Each stator slot of an electric motor needs a closure that keeps the wires in and insulated from the iron at the slot's mouth.

Radii are from the shaft's axis. The mouth is 2.2 mm wide, between tooth lips whose outer faces lie at 40.3 mm. The slot's flanks open outward by 5° each and are lined with film, which leaves 3.0 mm between them at a radius of 40.3 and 3.7 mm at 44. The rotor turns at a radius of 38.65 mm, and nothing may touch it. The core is 140 mm long and its liners stand out 3 mm at each end. The wires are 0.8 mm thick and press toward the mouth. The closure is pushed in from the end along with the coils, then soaked in resin.

The winding carries up to 390 V, and the drive trips at 150 °C. We use 108,000 a year.

A flat strip would leave a path for current round its edges, so the wedge is a U: an arch over the mouth with two legs that lap 3.7 mm inside the liner. The arch rests on both tooth lips and dips slightly into the mouth. Its crown lies at a radius of 39.9 mm, 1.2 mm clear of the rotor.

It is PEN film 0.25 mm thick, from a reel as wide as the wedge is long, cut off and folded hot. That needs only a blade and a former, and wastes almost nothing. The length of 146 mm matches the liners, so the insulation continues past the sharp ends of the core. The legs follow the 5° flanks and lie flat against the liner.

Heat decides the film. The cheaper PET is good for about 130 °C in long service, 20 °C below the trip at 150 °C, so the drive would let a steady load bake a PET wedge until it turns brittle. PEN is good for about 155 °C, 5 °C above the trip, and is cut and folded in the same way, only on a hotter former. The liners are PET and meet the same heat, so we ask their designer to change them to PEN too. They stay 0.25 mm thick, and the wedge fits them as before.

The part in CadQuery (millimetres):

```python
"""Slot wedge, folded from PEN film."""

import math
import cadquery as cq

CORE_L = 140
STATOR_SLOTS = 36
TOOTH = 3.5
LINER_T, LINER_CUFF, WEDGE_T, WEDGE_LAP_R = 0.25, 3, 0.25, 44  # a wedge is a U, whose legs lap 3.7 inside the liner


def tan(angle):
    return math.tan(math.radians(angle))


def polar(r, angle):
    return r * math.cos(math.radians(angle)), r * math.sin(math.radians(angle))


SLOT_FLARE = 180 / STATOR_SLOTS  # each flank leans by half a slot pitch, so that the teeth are parallel


def slot_half_width(r, inset=0.0):
    return r * tan(SLOT_FLARE) - (TOOTH / 2 + inset) / math.cos(math.radians(SLOT_FLARE))


WEDGE_ARCH_AT = 41.5  # the centre of the wedge's arch, which bears on the lips of both teeth


def wedge_arch_radius(inset):
    return slot_half_width(WEDGE_ARCH_AT, inset) * math.cos(math.radians(SLOT_FLARE))


def arch_shape(inset, end):
    """The slot's mouth end as an arch that runs into its flanks, out to the radius end."""
    dx, dy = polar(wedge_arch_radius(inset), 90 + SLOT_FLARE)
    return (
        cq.Workplane("XY")
        .moveTo(WEDGE_ARCH_AT + dx, -dy)
        .lineTo(end, -slot_half_width(end, inset))
        .lineTo(end, slot_half_width(end, inset))
        .lineTo(WEDGE_ARCH_AT + dx, dy)
        .threePointArc((WEDGE_ARCH_AT - wedge_arch_radius(inset), 0), (WEDGE_ARCH_AT + dx, -dy))
        .close()
    )


length = CORE_L + 2 * LINER_CUFF
result = (
    arch_shape(LINER_T, WEDGE_LAP_R)
    .extrude(length)
    .cut(arch_shape(LINER_T + WEDGE_T, WEDGE_LAP_R + 1).extrude(length))
)
```
